Four quadcopter arms lie on a lower deck and need a brace on top that clamps them down. From the frame's centre, M3 screws rise through the arms at (±15.25, ±15.25) and (±10, ±10). Each runs into a steel press nut with a 6 mm head and a serrated shank, 4.3 mm across and 1.9 long, and is tightened to 1 N m. The arms are 11 mm wide and run outward through the outer screws at 35.6 degrees to the x axis; their inner ends lie 19.9 mm inboard of those screws. Each arm is lifted by 14 N at a point 86.2 mm beyond its outer screw. Standoffs of 5 mm diameter at (±12.5, ±25) pass by and must stay clear. The yearly need is 2,000.

The brace works in bending, so I cut it from 2 mm carbon-epoxy sheet, which the shop routs under its phenolic laminate grade. A lobe over each arm ends square to it, 9 mm beyond the outer screw. The lifted arm bears on that edge with about 14 x 106 / 29 = 51 N. Across the nut seat, with some 7.8 mm of width left, this gives 51 x 9 / (7.8 x 2² / 6), or about 88 MPa, against 600 for the sheet along its fibres. With these along x and y, the lobes lie 35.6 degrees off them, and the resin takes 88 x sin 35.6° x cos 35.6°, or about 42 MPa, in shear, against some 80. So the lobe holds with a factor of about 2.

The nut seats are 4.2 mm, so the 4.3 mm serrations cut in and stop the nuts from turning. A 0.3 mm lead-in starts them straight. The nuts go in from above, and the screws pull their heads onto the plate. Hollows between the lobes pass the standoffs with about 2.5 mm to spare, and two triangular windows save mass. The upper rim has a 0.3 mm chamfer.

The part in CadQuery (millimetres):

```python
"""X plate."""

import cadquery as cq

PLATE = 2
LEAD_IN = 0.3  # at the mouths of the nut seats
NUT_SEAT = 4.2
STACK = 30.5  # 30.5 x 30.5 flight controller pattern, M3
MINI_STACK = 20  # 20 x 20 flight controller pattern, M3
CENTRE_HOLE = 3  # stays empty
QUADRANTS = [(1, 1), (-1, 1), (-1, -1), (1, -1)]
STACK_HOLES = [(sx * STACK / 2, sy * STACK / 2) for sx, sy in QUADRANTS]
MINI_STACK_HOLES = [(sx * MINI_STACK / 2, sy * MINI_STACK / 2) for sx, sy in QUADRANTS]
LOBE_OUTER, LOBE_INNER = (25.4, 16.6), (19.8, 24.4)
LOBE_R = 1.5
WAIST = (9.5, 0, 21)
CLAMP_SIDE = [
    (LOBE_INNER[0], -LOBE_INNER[1], LOBE_R), (LOBE_OUTER[0], -LOBE_OUTER[1], LOBE_R), WAIST,
    (*LOBE_OUTER, LOBE_R), (*LOBE_INNER, LOBE_R),
]
X_PLATE_OUTLINE = [(0, -9, 22), *CLAMP_SIDE, (0, 9, 22)]  # front and rear hollows
X_PLATE_EDGE = 0.3
WAIST_TRIANGLE = [(7.8, 0, 1), (14, -5.8, 1), (14, 5.8, 1)]  # the window on +x; its twin is mirrored


def rounded(corners):
    """A polygon whose corners are rounded, each by its own radius."""
    points = [(x, y) for x, y, _ in corners]
    profile = cq.Sketch().polygon([*points, points[0]])
    for x, y, radius in corners:
        if radius:
            corner = cq.selectors.NearestToPointSelector((x, y, 0))
            profile = profile.reset().vertices(corner).fillet(radius)
    return profile.reset()


def other_side(corners):
    return [(-x, y, radius) for x, y, radius in reversed(corners)]


def both_halves(half):
    """All corners of a profile, from those of its half on +x."""
    return [(x, y, radius) for x, y, radius in half if x or radius] + [(x, y, radius) for x, y, radius in other_side(half) if x]


def symmetric(half):
    return rounded(both_halves(half))


def pair(corners):
    """A window and its twin across the centre line."""
    return [rounded(corners), rounded(other_side(corners))]


windows = cq.Workplane("XY").placeSketch(*pair(WAIST_TRIANGLE)).extrude(PLATE)

plate = (
    cq.Workplane("XY")
    .placeSketch(symmetric(X_PLATE_OUTLINE))
    .extrude(PLATE)
    .faces(">Z")
    .chamfer(X_PLATE_EDGE)
    .cut(windows)
    .faces(">Z")
    .workplane(origin=(0, 0, PLATE))
    .pushPoints(STACK_HOLES + MINI_STACK_HOLES)
    .cskHole(NUT_SEAT, NUT_SEAT + 2 * LEAD_IN, 90)  # seats of the M3 press nuts
    .faces(">Z")
    .workplane(origin=(0, 0, PLATE))
    .hole(CENTRE_HOLE)
)

result = plate
```
